- Takes the motor's motion into a servo's gear train, slowing it 4.8 times.
- Motor pinion: 10 teeth, module 0.3, 20°, shift +0.4, on centres of 8.7 mm; 7.5 mN m at stall, 17,000 rpm.
- Fixed to a hardened steel pinion that runs on a pin. Its end offers 12 teeth of module 0.3, shift +0.4, turned down to 3.8 mm across over a length of 1.0 mm; their roots are at 3.1 mm.
- The joint carries 36 mN m, in both directions.
- Above: another wheel, 1.4 mm over this one's underside.
- Beside: a fixed boss, 3.7 mm in diameter, 9.45 mm from the axis. This wheel must pass it when lowered straight down.
- Greased; 50,000 a year; low cost matters.

Speed is high here and force is low: 7.5 mN m on a 1.5 mm pitch radius is 5 N. A disc of brass C360 only 1.0 mm thick carries that with a root stress near 67 MPa, its teeth being 0.53 mm thick at the root and loaded up to 0.63 mm above it, and leaves 0.4 mm under the wheel above.

48 teeth of module 0.3 give the ratio. The motor pinion's shift of +0.4 is answered by -0.4, which keeps the centres at 8.7 mm and the tip diameter down to 14.76 mm. The wheel therefore passes the boss with 0.22 mm to spare.

The disc is turned from bar and hobbed. Its hole is bored to 3.2 mm and broached to the steel pinion's own tooth form, 3.76 mm across. Pressed on the 3.8 mm spigot, it holds by 0.04 mm of interference, while the tooth flanks carry the reversing torque, so the thin disc need not rely on friction.

CAD program (CadQuery, mm):

```python
"""First wheel."""

import math
import cadquery as cq


class Gear:
    def __init__(self, teeth, module, shift, backlash, pressure_angle=20):
        self.teeth = teeth
        self.module = module
        self.shift = shift
        self.backlash = backlash
        self.pressure_angle = pressure_angle


BACKLASH = 0.03  # off each tooth
CLOSE_BACKLASH = 0.015  # in the last two meshes, which set the play of the arm
WHEEL_1 = Gear(48, 0.3, -0.4, BACKLASH)
PINION_1 = Gear(12, 0.3, 0.4, BACKLASH)
PINION_2 = Gear(10, 0.4, 0.4, CLOSE_BACKLASH)
PINION_3 = Gear(12, 0.5, 0.45, CLOSE_BACKLASH)
WHEEL_1_T = 1.0
SPIGOTS = {PINION_1: 3.8, PINION_2: 4.3, PINION_3: 6.3}  # the teeth are turned down to this, and key the wheel
PILOTS = {PINION_1: 3.2, PINION_2: 3.4, PINION_3: 5.3}  # the wheel's bore before it is broached
SPIGOT_TIGHT = 0.04


def tip_d(gear):
    return gear.module * (gear.teeth + 2 + 2 * gear.shift)


def root_d(gear):
    return gear.module * (gear.teeth - 2.5 + 2 * gear.shift)


def half_tooth(gear, r):
    """Half the angle that an involute tooth takes at radius r."""
    pressure = math.radians(gear.pressure_angle)
    pitch_r = gear.module * gear.teeth / 2
    thickness = gear.module * (math.pi / 2 + 2 * gear.shift * math.tan(pressure)) - gear.backlash
    here = math.acos(min(1, pitch_r * math.cos(pressure) / r))
    return thickness / 2 / pitch_r + math.tan(pressure) - pressure - (math.tan(here) - here)


def polar(r, angle):
    return r * math.cos(angle), r * math.sin(angle)


def toothed(gear, outside=None, inside=None):
    """A gear's outline between two diameters, with a tooth on +x."""
    tip, root = (outside or tip_d(gear)) / 2, (inside or root_d(gear)) / 2
    middle = (root + tip) / 2
    pitch = 2 * math.pi / gear.teeth
    at_root, at_middle, at_tip = [half_tooth(gear, r) for r in (root, middle, tip)]

    outline = cq.Workplane("XY").moveTo(*polar(root, -at_root))
    for i in range(gear.teeth):
        a = i * pitch
        outline = (
            outline
            .threePointArc(polar(middle, a - at_middle), polar(tip, a - at_tip))
            .threePointArc(polar(tip, a), polar(tip, a + at_tip))
            .threePointArc(polar(middle, a + at_middle), polar(root, a + at_root))
            .threePointArc(polar(root, a + pitch / 2), polar(root, a + pitch - at_root))
        )
    return outline.close()


def key_hole(pinion):
    """The broached hole of a wheel, tight on its pinion's spigot."""
    return toothed(pinion, SPIGOTS[pinion] - SPIGOT_TIGHT, PILOTS[pinion])


gear = WHEEL_1
thickness = WHEEL_1_T
pinion = PINION_1

wheel = toothed(gear).extrude(thickness).cut(key_hole(pinion).extrude(thickness))

result = wheel
```
